Six M8 screws hold a strut's bracket to the side of a hollow hull rail. The rail's wall is too thin for threads, and nobody can reach inside once the hull is built.

- The rail is 76 mm square 6061 tube with 3 mm walls. Its end is open until a cap is welded on.
- From the rail's end the screws stand at 20.5, 70.5 and 120.5 mm, in two rows: 13 mm below and 22 mm above mid-height.
- They reach 11 to 12 mm past the wall's inner face.
- The strut can push up with 5.1 kN, 26 mm from the rail's end, shared by the lower three screws if the bracket does not bear.
- The threads must last through repeated removal of the strut.
- 40 a year.

Three millimetres of wall holds only 2.4 turns of M8. One plate behind it gives all six screws a thread and cannot spin as loose nuts would.

It is 12 mm thick, so every screw engages 11 to 12 mm, about 1.4 diameters. The 5.1 kN acts 44.5 mm from the middle screw, so the lower screw nearest the rail's end takes the most: 5.1 / 3 + 5.1 x 44.5 / 100 = 4.0 kN, in shear. Over 9.6 x 11 mm of thread, cut for a wire insert, that is 38 MPa, which 6061 bears even where a weld has softened it.

The rail is 70 mm high inside and the plate 66 mm, so it slides in from the open end. At 135 mm long it stops 3 mm inside that end, where a torch still reaches it before the cap goes on.

I use laser-cut 6061-T6, the same alloy as the rail it is welded to. The six holes are drilled and tapped through the rail's own holes after welding, so they line up whatever the heat has moved. Bare 6061 threads wear and gall under stainless screws and would not last through repeated removal, so each hole has a 9.6 mm thread for a stainless wire insert, M8 x 12. The inserts are tangless, so no broken tang is left in the closed rail. Neither they nor their tap would pass a 9 mm hole, so I ask the rail's designer to open the rail's holes from 9 to 11 mm; a bush in each then centres the drill. Shut inside the rail, it stays bare.

CAD program (CadQuery, mm):

```python
"""Nut plate. The origin is its centre, 70.5 mm from the rail's end and at the rail's mid-height; x runs along the rail and y up."""

import cadquery as cq

FRAME = 76
FRAME_Z = 630
CAP_T = 12
FRAME_MID = FRAME_Z + FRAME / 2
CHEEK_L = 165
CHEEK_PITCH = 50
CHEEK_ROWS = (655, 690)
NUT_PLATE_T = 12
CHEEK_BOLTS = [(k * CHEEK_PITCH, z - FRAME_MID) for z in CHEEK_ROWS for k in (-1, 0, 1)]
INSERT_THREAD = 9.6  # outside diameter of the thread that takes a wire insert M8 x 12

result = (
    cq.Workplane("XY")
    .box(CHEEK_L - 2 * CAP_T - 6, FRAME - 10, NUT_PLATE_T)
    .edges("|Z")
    .fillet(3)
    .faces(">Z")
    .workplane(origin=(0, 0, 0))
    .pushPoints(CHEEK_BOLTS)
    .hole(INSERT_THREAD)
)
```
